The loose half of a clamp that holds equipment on a drone's landing leg.
- Leg: round tube, 18 mm. It must not be drilled or marked.
- The other half belongs to the equipment and is 16 or 24 mm long. Its flat face stops 0.5 mm short of the leg's axis. It has two pilot holes, 9 mm deep, for 2.9 x 13 mm tapping screws, 14 mm either side of the axis at mid-length.
- Screw heads are 5.5 mm across.
- Worst load: a battery hanger, with 200 N down at 24 mm from the leg's axis on a hard landing. The hanger stands on the skid fitting below it, which keeps it from sliding down the leg.
- Outdoors, dry. Crews take it off and refit it.
- 360 a year.

The hanger's load tries to tip the clamp with 200 x 0.024 = 4.8 N m. The screws sit at mid-length, and over a length of 16 mm the hanger's pressure on the leg is centred some 5.5 mm below them, so they pull with about 870 N, or 440 N a screw. On the nearly 5 mm of full thread behind the screw's point that is about 10 MPa of shear, where PA12 bears some 25 MPa.

PA12 printed in powder suits 360 pieces and does not scratch the tube. The cap is half of a 25 mm ring with an 18.1 mm bore, which leaves about 3.4 mm of wall at the crown. Its face also stops 0.5 mm short of the axis, so a 1 mm gap remains between the halves and the screws pull on the tube instead of closing the faces.

Flat ears, 38 mm across and 5 mm thick, carry the screws in 3.4 mm holes. With that thickness a 13 mm screw still bites 7 mm into the other half. The heads would only just clear the round back, so 6.4 mm pockets are cut into it.

CAD program (CadQuery, mm):

```python
"""Leg cap."""

import cadquery as cq

M3_CLEAR = 3.4
M3_HEAD_ROOM = 6.4
TUBE_PLAY, CLAMP_GAP = 0.1, 1  # clamps open or close on their tubes
LEG_D = 18
EAR_T = 5
SADDLE_D = 25
CAP_L = 16
CAP_SCREW_X = 14
SIDES = (1, -1)


def saddle(length, screw_x, thick):
    """Half of a leg clamp: the leg runs along z, and this half lies on +y."""
    ears = (
        cq.Workplane("XY")
        .box(2 * screw_x + 10, 2 * thick + CLAMP_GAP, length)
        .edges("|Z")
        .fillet(2)
    )
    other_half = cq.Workplane("XY").box(80, 40, 2 * length).translate((0, CLAMP_GAP / 2 - 20, 0))
    leg = cq.Workplane("XY").circle((LEG_D + TUBE_PLAY) / 2).extrude(40, both=True)
    return (
        cq.Workplane("XY")
        .circle(SADDLE_D / 2)
        .extrude(length / 2, both=True)
        .union(ears)
        .cut(other_half)
        .cut(leg)
    )


CAP_SCREWS = [(s * CAP_SCREW_X, 0) for s in SIDES]
EAR_TOP = EAR_T + CLAMP_GAP / 2

screw_holes = cq.Workplane("XZ").pushPoints(CAP_SCREWS).circle(M3_CLEAR / 2).extrude(-EAR_TOP)
head_room = (
    cq.Workplane("XZ", origin=(0, EAR_TOP, 0))
    .pushPoints(CAP_SCREWS)
    .circle(M3_HEAD_ROOM / 2)
    .extrude(EAR_TOP - 20)
)

result = saddle(CAP_L, CAP_SCREW_X, EAR_T).cut(screw_holes).cut(head_room)
```
